In a strapping head, strap on edge leaves the sealing jaws and crosses this floor to a chute. Strap is up to 16 mm wide.

Datum: strap's middle height, jaws' middle (y = 0), chute's mouth plane (x = 0, positive to the rear). Floor at z = -9.5.

- Jaws reach y = 38.1 and z = -11.
- Anvil's face at x = 4 up to y = 84, then slanting forward 8.5 by y = 108.
- Ram block and its cheek: behind x = 46, up to y = 112.7. Only a horn of the block reaches further forward, to x = 22.5, from y = 38.1 to 52 and z = -9 to 9.
- Chute starts at y = 303.
- Two 19 mm posts with M6 threads below, at x = 60, y = 128 and 222.
- On top, a plastic guide with an M6 screw at x = 33, y = 70, and a cover with M5 thumb screws at x = 35, y = 125 and 205.
- Underneath, gate hinges with M4 screws at x = 22, y = 151, 175, 251 and 275.
- Light loads, dust. 40 a year.

The jaws reach 1.5 below floor level, so the deck can't run under them. It starts at y = 39, 0.9 beyond them. A strap tip may droop while it crosses, so the first 14 of the deck is a ramp that begins 2 low.

From there it is a strip 44 deep, ending at y = 300, 3 short of the chute. Its front edge keeps at least 1 behind the anvil and follows its slant out to the mouth plane. The rear edge clears the ram block by 2, and the block's horn stays at least 0.6 above the ramp. The posts stand further back, so a wing reaches x = 75 between y = 116 and 240, starting 3 past the cheek.

Seven screws need threads, and these set the thickness: 9.53 gives M6 1.6 diameters of thread and M5 1.9, enough in 6061-T6. Bare aluminium also leaves no paint to flake into the track. The outline is laser-cut; then the ramp is milled, and the holes drilled and tapped.

CAD program (FreeCAD, mm):

```python
"""Exit deck. The chute's mouth plane is at x = -480 here, and z = 0 is the deck's underside, 19.1 below the strap's middle; y is as in the brief."""

import FreeCAD as App
import Part
from FreeCAD import Vector

T10 = 9.53
SIDES = (-1, 1)  # near, far
CLEAR = {3: 3.4, 4: 4.5, 5: 5.5, 6: 6.6, 8: 9, 10: 11, 12: 13.5, 16: 18}
RING_X, OPENING = -1230, 1500
CHUTE_SCREW = OPENING / 2 + 22
NOSE_Y = 300
NOSE_GATES_Y = (-197.5, 213)
NOSE_HINGES = (-50, 50)
HINGE_HOLES = (-12, 12)
HINGE_SCREW_Y = OPENING / 2 - CHUTE_SCREW
LIP_X = RING_X + OPENING / 2
DECK_BACK = -436
DECK_WING = (-405, 116, 240)
ANVIL_GAP = (85, 100)
JAW_GAP = 39
EXIT_RAMP = (14, 2)
FEED_POSTS = [(-150, -222), (190, -222), (-60, -76), (265, -76)]
NOSE_POSTS = [(-420, side * y) for side in SIDES for y in (128, 222)]
POSTS = FEED_POSTS + NOSE_POSTS
TRACK_SCREWS, COVER_SCREWS = [(-300, -175), (-250, -131), (-448, -65), (-447, 70)], [(-445, -195), (-210, -190), (-445, 125), (-445, 205)]
ANVIL_X = -476


def plate(points, thickness, radius):
    """A plate on z = 0 with its upright edges rounded."""
    corners = [Vector(x, y, 0) for x, y in points]
    solid = Part.Face(Part.makePolygon(corners + corners[:1])).extrude(Vector(0, 0, thickness))
    upright = [e for e in solid.Edges if abs(e.CenterOfMass.z - thickness / 2) < 0.001]
    return solid.makeFillet(radius, upright)


def pierce(shape, spots, d, z=0, reach=200):
    """Holes along z through a plate, or through all that lies within reach of the height z."""
    return shape.cut([Part.makeCylinder(d / 2, 2 * reach, Vector(x, y, z - reach)) for x, y in spots])


def wedge(shape, points, x, reach):
    """Takes away a section in y and z, as far as reach on both sides of its plane at x."""
    corners = [Vector(x - reach, y, z) for y, z in points]
    section = Part.Face(Part.makePolygon(corners + corners[:1]))
    return shape.cut(section.extrude(Vector(2 * reach, 0, 0)))


def hinge_screws(hinges):
    """From the groove's mouth, along the chute and inward."""
    return [(s + x, HINGE_SCREW_Y) for s in hinges for x in HINGE_HOLES]


NOSE_SCREWS = [(LIP_X - u, y + s) for y in NOSE_GATES_Y for s, u in hinge_screws(NOSE_HINGES)]
EXIT_SIDE = [(DECK_BACK, DECK_WING[1]), DECK_WING[:2], (DECK_WING[0], DECK_WING[2]), (DECK_BACK, DECK_WING[2]), (DECK_BACK, NOSE_Y)]


def nose(side):
    """The front edge of decks and covers from the anvil's ramp outward."""
    return [(ANVIL_X + 1, side * ANVIL_GAP[0]), (LIP_X, side * ANVIL_GAP[1]), (LIP_X, side * NOSE_Y)]


side = 1
back = EXIT_SIDE[::-1]
ramp = EXIT_RAMP
ramp_y = JAW_GAP

length, drop = ramp
part = plate([(DECK_BACK, side * JAW_GAP), (ANVIL_X + 1, side * JAW_GAP), *nose(side), *back], T10, 2)
part = wedge(part, [(ramp_y - length, T10 - 2 * drop), (ramp_y + length, T10), (ramp_y - length, T10)], DECK_BACK, 50)
part = pierce(part, POSTS, CLEAR[6])
part = pierce(part, TRACK_SCREWS, 6)
part = pierce(part, COVER_SCREWS, 5)
part = pierce(part, NOSE_SCREWS, 4)

result = part
Part.show(result)
```
